Five power devices on a circuit board share this cooler. Datum: board surface, middle of the cooler's foot; x right, y along the air stream, z up, mm.

- Devices stand upright against a face at x 4.5, screwed on with M3: one rectifier, 30 × 20 × 4.6, hole at y −36, z 15.5, 22 W; four transistors and diodes, 16 × 21 × 5 on 0.3 pads, holes at y −11, 7, 25 and 43, z 19, tops at z 25, 30 W together.
- Held by two M3 screws from below, at x 0, y −2 and 29.
- Air flows along y; take 30 W/m²K. Surface at most 60 K above the air.
- It counts as live at 400 V: 2 mm clear of an earthed wall at x 17.
- Room: capacitors at x −18.5, roof at z 52, neighbours at y −56 and 54.
- 20,000 a year.

Total heat is 52 W. At 30 W/m²K and 60 K that needs about 29,000 mm², far more than a plain plate offers in this room, so the section is finned. With the air running lengthwise, an aluminium extrusion gives it directly; it is sawn, drilled and tapped.

A 5 mm web stands behind the devices. Nine fins, 1.4 thick at 5 pitch, reach left to x −14. On the right the upper five reach out to x 14 over the devices, starting 0.8 above their tops and ending 3 from the wall. Together they offer about 35,000 mm², for a rise near 50 K.

The length of 104 is what the five devices need side by side, with 1 mm over at each end. The holes at z 19 fall midway between two fins, so the taps run out cleanly. The foot, 6 wide, takes the screws from below and stands back from the pads.

CAD program (CadQuery, mm):

```python
"""Boost heat sink."""

import cadquery as cq

SCREW = 3
SINK_FOOT = 6
SINK_WEB = (-0.5, 4.5)
SINK_FINS = (-14, 14)
SINK_TAP = 6
SINK_THROUGH = SINK_WEB[1] - SINK_WEB[0] + 1.5  # the tap's way through the web
FINS, FIN, FIN_PITCH, FIN_LOW = 9, 1.4, 5, 6.5
DEVICE_HOLE_Z = 19
RECTIFIER_HOLE_Z = 15.5
DEVICE_TOP = 25
BOOST_SCREWS = [(-36, RECTIFIER_HOLE_Z), *[(y, DEVICE_HOLE_Z) for y in (-11, 7, 25, 43)]]
BOOST_SINK = (104, BOOST_SCREWS, (-2, 29))


def span(sketch, x0, x1, y0, y1):
    """A rectangle between limits, added to the sketch."""
    return sketch.push([((x0 + x1) / 2, (y0 + y1) / 2)]).rect(abs(x1 - x0), abs(y1 - y0))


def make_heat_sink(length, devices, screws):
    sink = cq.Workplane("XZ").placeSketch(sink_section()).extrude(length / 2, both=True)

    web = cq.Workplane("YZ", origin=(SINK_WEB[1], 0, 0)).pushPoints(devices)
    sink = sink.cut(web.circle(SCREW / 2).extrude(-SINK_THROUGH))
    sink = sink.cut(
        cq.Workplane("YZ", origin=(SINK_WEB[1], 0, 0))
        .pushPoints(devices)
        .circle(1.25)
        .extrude(-SINK_THROUGH - 1.5)
    )
    # the drill's point, where it ends in a fin
    point = cq.Solid.makeCone(1.25, 0, 0.75, dir=cq.Vector(0, 0, -1))
    sink = sink.cut(
        cq.Workplane("YZ", origin=(SINK_WEB[1] - SINK_THROUGH - 1.5, 0, 0))
        .pushPoints(devices)
        .eachpoint(lambda loc: point.moved(loc), True)
    )

    foot = [(0, y) for y in screws]
    sink = sink.cut(cq.Workplane("XY").pushPoints(foot).circle(SCREW / 2).extrude(SINK_TAP))
    return sink.cut(cq.Workplane("XY").pushPoints(foot).circle(1.25).extrude(SINK_TAP + 2))


def sink_section():
    """Fins all down the left, and over the devices on the right; the foot stands back from their pads."""
    fins = [FIN_LOW + k * FIN_PITCH for k in range(FINS)]
    s = span(cq.Sketch(), -SINK_FOOT / 2, SINK_FOOT / 2, 0, fins[1] + FIN / 2)
    s = span(s, *SINK_WEB, 3, fins[-1])
    for z in fins:
        s = span(s, SINK_FINS[0], SINK_FINS[1] if z > DEVICE_TOP else 0, z - FIN / 2, z + FIN / 2)
    return s.reset().clean().vertices().fillet(0.5).reset()


result = make_heat_sink(*BOOST_SINK)
```
